A flow meter for cooling circuits also has to report the water's temperature. Its Pt1000 element, 1.7 mm wide and 3 mm long, must sit dry on the axis of a 15 mm bore, and this part keeps it there.

It enters from a flat on the outlet fitting, 14.5 mm from the pipe axis. Going inward from that flat, there is a pocket 10.1 mm in diameter and 4.2 mm deep, then an 8 mm recess 1.2 mm deeper for a 5 × 1.5 mm O-ring. A 5 mm passage follows and breaks into the bore 7 mm in from the flat. A clamp plate with a 6 mm eye lies on the flat, and the element's wires leave through the eye.

The liquid is water or water-glycol at -5 to 60 °C, up to 2.8 m³/h. Working pressure is 16 bar and the test is at 24 bar, which pushes the part outward with 121 N over the 8 mm seal. Plan for 2,000 pieces a year.

The element needs a thin, closed metal finger in the stream. It is turned from 316L bar in one piece with its head, so the only joint to the water is the O-ring.

The stem is 3 mm in diameter and ends 17.5 mm in from the flat. A 1.8 mm blind hole stops 1 mm short of the tip, so the element lies 13.5 to 16.5 mm deep and spans the axis at 14.5 mm. The wall is 0.6 mm. At 24 bar it sees 2 × 2.4 × 1.5² / (1.5² - 0.9²) = 7.5 MPa.

The stem stands 10.5 mm into the flow. At 2.8 m³/h, or 4.4 m/s, the drag is about 1.2 × 9.7 kPa × 31.5 mm² = 0.4 N, which bends it with 0.4 × 5.25 / 2.3 = 0.9 MPa, so it needs no more thickness. The 4 mm root ends at the bore wall.

The head, 10 mm across and 4.2 mm high, fills the pocket. The clamp holds it on the metal floor, and the recess alone sets the ring's squeeze: 1.5 mm to 1.2 mm, or 20 %.

CAD program (build123d, mm):

```python
"""Thermowell."""

from build123d import *

BORE = 15
PORT_FLAT = 14.5
POCKET_H = 4.2
CELL_D = 10
WELL_D = 3
WELL_ROOT_D = 4
WELL_L = 17.5
WELL_TIP = 1
PROBE_D = 1.8
DOWN = (Align.CENTER, Align.CENTER, Align.MAX)

with BuildPart() as well:
    Cylinder(WELL_D / 2, WELL_L, align=DOWN)
    chamfer(well.edges().sort_by(Axis.Z)[0], 0.5)
    Cylinder(WELL_ROOT_D / 2, PORT_FLAT - BORE / 2, align=DOWN)
    Cylinder(CELL_D / 2, POCKET_H, align=DOWN)
    Hole(PROBE_D / 2, WELL_L - WELL_TIP)

result = well.part
```
